Design the toothed pulley that carries one end of a small robot's main track. Datum: the wheel hub's flange face, z away from the hull.

- Hub: 24.95 mm spigot; six dowels, 6.98 mm, on a 42 mm circle, pass through the pulley and drive it.
- A second pulley seats against this one at z 18.
- Track: 45 mm wide, middle at z −6.5, pitch radius 70 mm, 30 teeth to the turn. Teeth are 4 mm high, 7.5 mm wide at the root and 4.5 mm at the top, on a band whose inside lies 1 mm within the pitch line. A central V-rib is 6 mm high and tapers from 8 to 4 mm.
- The track is moulded short: with it on, two loose pulleys stand 3.1 mm too close, and must centre themselves when pushed on.
- Inside the pulley: bearing carrier, 69 mm across; hull wall at z −49.
- Torque 10 N m; grit and water; 160 a year.

The torque is small for the size: 10 N m over six dowels at 21 mm is 79 N each, or 0.6 MPa on an 18 mm length of hole. Sintered PA12 carries that, and forms teeth and rib groove without tooling. Bore and dowel holes are reamed in one jig, because they centre and drive the pulley.

Each pulley starts 1.6 mm off its hub. A cone at the bore's mouth, 2 mm wider in radius and 6 mm long, catches the spigot and draws the track tight.

The web is 3.5 mm thick, with a 2.5 mm rib running from each dowel tube to the rim and windows between. The dowel tubes are 18 mm long, so the next pulley seats on them.

The rim has 30 gaps, slightly wider and deeper than the track's teeth, and a groove for the rib. Toward the hull it continues as a smooth skirt of 64.4 mm radius, below the track's tooth tips at 65 mm, so the teeth do not rub on it when the track shifts sideways.

CAD program (CadQuery, mm):

```python
"""Main pulley."""

import cadquery as cq

PITCH_R = 70
PULLEY_TEETH = 30
TRACK_W = 45
MAIN_Y = 127.5
LAND = 1
TOOTH_H = 4
TOOTH_ROOT = 7.5
TOOTH_TOP = 4.5
RIB_H, RIB_ROOT, RIB_TOP = 6, 8, 4  # V-rib that keeps a track on its pulleys
TOOTH_STEP = 360 / PULLEY_TEETH
HUB_BEARING = (25, 37, 7)
WEB_Y = 134
PULLEY_PCD = 42
SKIRT_Y = 93
SKIRT_R = 64.4
PULLEY_SPLIT = 152
RIM_R = 62
PULLEY_RIBS = 6
TOOTH_CORE = (130, 3.8)  # a hole along each tooth of a pulley: circle and diameter
PULLEY_WALL = 3.5
PULLEY_RIB_T = 2.5
PULLEY_WINDOWS = (85, 24)
PULLEY_LEAD_IN, PULLEY_TUBE = (2, 6), 12  # the cone in a pulley's bore draws the track tight as it goes on
HOLLOW_DOWEL = (7, 4.3)


def turned(outline):
    """A closed (r, z) outline revolved about the Z axis."""
    return cq.Workplane("XZ").polyline(outline).close().revolve(360, (0, 0), (0, 1))


PULLEY_R = PITCH_R - LAND
GROOVE = [(PULLEY_R - RIB_H - 0.5, RIB_TOP / 2 + 0.3), (PULLEY_R + 1, RIB_ROOT / 2 + 0.8)]  # radius and half width of the way for the track's rib
MAIN_MID = MAIN_Y - WEB_Y
BACKING_R = GROOVE[0][0] - 2.2


def pulley_teeth(body, z0, z1, middle):
    """Cuts the tooth gaps, the holes in the teeth, and the groove."""
    flank = [(PULLEY_R + 1, TOOTH_ROOT / 2 + 0.9), (PULLEY_R - TOOTH_H - 0.3, TOOTH_TOP / 2 + 0.3)]
    gap = (
        cq.Workplane("XY", origin=(0, 0, z0))
        .polyline([(r, -half) for r, half in flank[::-1]] + flank)
        .close()
        .extrude(z1 - z0)
        .val()
    )
    gaps = cq.Workplane("XY").polarArray(0, 0, 360, PULLEY_TEETH).eachpoint(lambda loc: gap.moved(loc))
    cores = (
        cq.Workplane("XY", origin=(0, 0, z0))
        .polarArray(TOOTH_CORE[0] / 2, TOOTH_STEP / 2, 360, PULLEY_TEETH)
        .circle(TOOTH_CORE[1] / 2)
        .extrude(z1 - z0)
    )
    groove = turned([(r, middle + half) for r, half in GROOVE] + [(r, middle - half) for r, half in GROOVE[::-1]])
    return body.cut(gaps).cut(cores).cut(groove)


def pulley_ribs(body, r0, r1, z0, z1):
    """Radial ribs, one at each dowel."""
    ribs = (
        cq.Workplane("XY", origin=(0, 0, z0))
        .polarArray((r0 + r1) / 2, 30, 360, PULLEY_RIBS)
        .box(r1 - r0, PULLEY_RIB_T, z1 - z0, centered=(True, True, False))
    )
    return body.union(ribs)


def pulley_hub(body, high, length):
    """The tubes for a pulley's dowels, the sleeve that centres it, and the windows in its web."""
    bore, (flare, cone) = HUB_BEARING[0] / 2, PULLEY_LEAD_IN
    sleeve = cq.Workplane("XY").circle(bore + 3.5).extrude(length)
    dowels = cq.Workplane("XY").polarArray(PULLEY_PCD / 2, 30, 360, 6)
    tubes = dowels.circle(PULLEY_TUBE / 2).extrude(high)
    holes = (
        cq.Workplane("XY")
        .polarArray(PULLEY_PCD / 2, 30, 360, 6)
        .circle(HOLLOW_DOWEL[0] / 2)
        .extrude(high)
    )
    windows = (
        cq.Workplane("XY")
        .polarArray(PULLEY_WINDOWS[0] / 2, 0, 360, PULLEY_RIBS)
        .circle(PULLEY_WINDOWS[1] / 2)
        .extrude(TRACK_W)
    )
    return (
        body.union(sleeve)
        .union(tubes)
        .cut(holes)
        .cut(turned([(0, 0), (bore + flare, 0), (bore, cone), (bore, length), (0, length)]))
        .cut(windows)
    )


mid, hem, boss = MAIN_MID, SKIRT_Y - WEB_Y, PULLEY_SPLIT - WEB_Y
low, top = mid - TRACK_W / 2, mid + TRACK_W / 2
pulley = turned([
    (0, 0), (BACKING_R - 0.5, 0), (BACKING_R, mid - 2), (RIM_R, mid - 4.5),
    (RIM_R, hem), (SKIRT_R - 1, hem), (SKIRT_R, hem + 1), (SKIRT_R, low),  # smooth skirt toward the hull, kept under the tooth roots
    (PULLEY_R, low), (PULLEY_R, top), (RIM_R, top), (RIM_R, PULLEY_WALL), (0, PULLEY_WALL),
])
pulley = pulley_ribs(pulley, HUB_BEARING[0] / 2, RIM_R + 1, 1, top - 3)
pulley = pulley_teeth(pulley, low, top, mid)
pulley = pulley_hub(pulley, boss, boss)

result = pulley
```
